- Job: gives one column of a welding positioner a flat, level place on a welded ladder base.
- Datum: the column's centre; x across the base, y outward to the base's end.
- Below: two rails, each 140 wide, with outer sides at x = ±300, and between them a cross tube from y = 96.5 to 236.5. The base ends at y = 242.5.
- Above: a column foot 590 × 420 on 1 mm shims. Its M16 screws stand at x = −265, 0 and 265 in rows at y = ±175, and reach 18 mm below the shims.
- Two 12 mm pins at x = ±110, y = −175 fix the column once it is aligned.
- Load: about 15 kN down, and up to 8,400 N m tipping the column across the base.
- The base distorts as it is welded.
- Needed: 60 a year.

The pad must be flat after the base has been welded, so it starts as laser-cut 25 mm S235 plate, is welded on, and is then faced to 22 mm. The 3 mm allowance takes up the distortion.

It is 600 wide, flush with the rails, and 470 long. It runs from the base's end to 17.5 mm beyond the column foot's inner edge, so the whole foot lies over it.

Six M16 threads are cut after facing. The tipping moment puts 8,400 / 0.53 / 2 = 7.9 kN on each outer screw. The screws engage 18 mm, more than their own diameter, and stop 4 mm short of the pad's underside, so they can't bottom on a rail.

The two 12 mm pin holes are drilled through foot and pad together, with the column standing in its final place. They lie between the rails, so the drill comes out in the open.

The model, in CadQuery:

```python
"""Column pad."""

import cadquery as cq

DOWEL_D = 12
BASE_L, BASE_W = 2970, 600
PAD_L = 470
PAD_T = 22
COLUMN_IN = 1150
COLUMN_D = 185
COLUMN_Y = COLUMN_IN + COLUMN_D / 2
SOLE_ROW = 175
SOLE_SCREWS = [(x, s * SOLE_ROW) for s in (-1, 1) for x in (-265, 0, 265)]  # M16
SOLE_DOWELS = [(x, -SOLE_ROW) for x in (-110, 110)]

result = (
    cq.Workplane("XY")
    .center(0, (BASE_L - PAD_L) / 2 - COLUMN_Y)
    .rect(BASE_W, PAD_L)
    .extrude(PAD_T)
    .faces(">Z")
    .workplane(origin=(0, 0, PAD_T))
    .pushPoints(SOLE_SCREWS)
    .hole(16)
    .faces(">Z")
    .workplane(origin=(0, 0, PAD_T))
    .pushPoints(SOLE_DOWELS)
    .hole(DOWEL_D)
)
```
